The upper belt pulley of a small lift turns on an overhung shaft, of which 90 are made a year. Measured from the shaft's free front end, the pulley has a 3 mm bore and is 13 mm long, with an M2 set screw at 3.5 mm and the belt at 9.5 mm; two flanged ball bearings of 3 × 7 × 3 mm follow, the front one beginning at 13.5 mm, and their housing holds the outer rings 7.8 mm apart. The bearings must not be drawn against each other, and their inner rings have an outside diameter of 4.3 mm. The belt pulls sideways with 32 N in use and 68 N at stall, in a dry indoor laboratory.

The belt acts 5.5 mm in front of the first bearing's middle. At stall the 3 mm shaft therefore sees 68 × 5.5 / 2.65 = 141 MPa, and 66 MPa in use. Stainless steel 303 carries that, turns well and needs no plating that would spoil the fits.

Between the bearings the shaft keeps a collar 3.8 mm in diameter and 7.9 mm long. It touches only the inner rings. Being 0.1 mm longer than the gap between the outer rings, it leaves that much end play, so the bearings can't be drawn together.

The bearing journals are ground to 3.002 mm for a light press fit. The front 13 mm is 2.98 mm, so the pulley slides on. A flat 0.3 mm deep takes the set screw and keeps its burr out of the bore.

Behind the rear bearing, a groove of 2.3 mm diameter holds a clip. The shaft is 30 mm long, with chamfered ends.

The model, in FreeCAD:

```python
"""Pulley shaft."""

import FreeCAD as App
import Part
from FreeCAD import Vector

LEAD_IN = 0.3
SLIP = 0.02  # play of what slides onto a pin or shaft
MOTOR_Z = 23.5
BELT_PITCH, BELT_TEETH, PULLEY_TEETH = 2, 98, 12
BELT_Y = 49.5
TEETH_W = 5
FLANGE_T = 1  # a hub guides one edge of the belt, and a flange as large guides the other
CENTRES = (BELT_TEETH - PULLEY_TEETH) * BELT_PITCH / 2
PULLEY_Z = MOTOR_Z + CENTRES
PULLEY_HUB_L = 7
PULLEY_L = PULLEY_HUB_L + TEETH_W + FLANGE_T
PULLEY_Y = BELT_Y - TEETH_W / 2 - PULLEY_HUB_L
BEARING_W = 3
BEARING_RIM_T = 0.8
COLUMN_AT = Vector(8, 37, 0)
COLUMN_W = 28
COLUMN_REAR_Y = COLUMN_AT.y + COLUMN_W
HEAD_T = 11.5
HEAD_AT = Vector(0, COLUMN_REAR_Y - HEAD_T, PULLEY_Z)
BUSH_RIM_T = 1.5
BUSH_L = BUSH_RIM_T + HEAD_T - BEARING_RIM_T  # the front bearing ends flush with the head
SHAFT_D, SHAFT_L, SHAFT_FLAT, SHAFT_FLAT_L = 3, 30, 0.3, 4
JOURNAL_D = SHAFT_D + 0.002  # k5
COLLAR_D, END_PLAY = 3.8, 0.1  # the collar spaces the inner rings, so that the bearings aren't drawn together
COLLAR_Z = HEAD_AT.y - PULLEY_Y + BEARING_W
COLLAR_L = BUSH_L - 2 * (BEARING_W - BEARING_RIM_T) + END_PLAY
CLIP_GROOVE_D = 2.3
CLIP_GROOVE_W = 0.7
CLIP_Y = PULLEY_Y + COLLAR_Z + COLLAR_L + BEARING_W

shaft = Part.makeCylinder((SHAFT_D - SLIP) / 2, PULLEY_L)
journal = Part.makeCylinder(JOURNAL_D / 2, SHAFT_L - PULLEY_L, Vector(0, 0, PULLEY_L))
collar = Part.makeCylinder(COLLAR_D / 2, COLLAR_L, Vector(0, 0, COLLAR_Z))
shaft = shaft.multiFuse([journal, collar]).removeSplitter()
ends = [
    e
    for e in shaft.Edges
    if isinstance(e.Curve, Part.Circle)
    and (abs(e.CenterOfMass.z) < 1e-4 or abs(e.CenterOfMass.z - SHAFT_L) < 1e-4)
]
shaft = shaft.makeChamfer(LEAD_IN, ends)

# the clip's groove
groove_at = Vector(0, 0, CLIP_Y - PULLEY_Y)
groove = Part.makeCylinder(SHAFT_D, CLIP_GROOVE_W, groove_at).cut(
    Part.makeCylinder(CLIP_GROOVE_D / 2, CLIP_GROOVE_W, groove_at)
)
shaft = shaft.cut(groove)

# the set screw's flat
flat = Part.makeBox(
    SHAFT_D,
    SHAFT_D,
    SHAFT_FLAT_L,
    Vector(-SHAFT_D / 2, SHAFT_FLAT - 1.5 * SHAFT_D, (PULLEY_HUB_L - SHAFT_FLAT_L) / 2),
)
shaft = shaft.cut(flat)

result = shaft
Part.show(result)
```
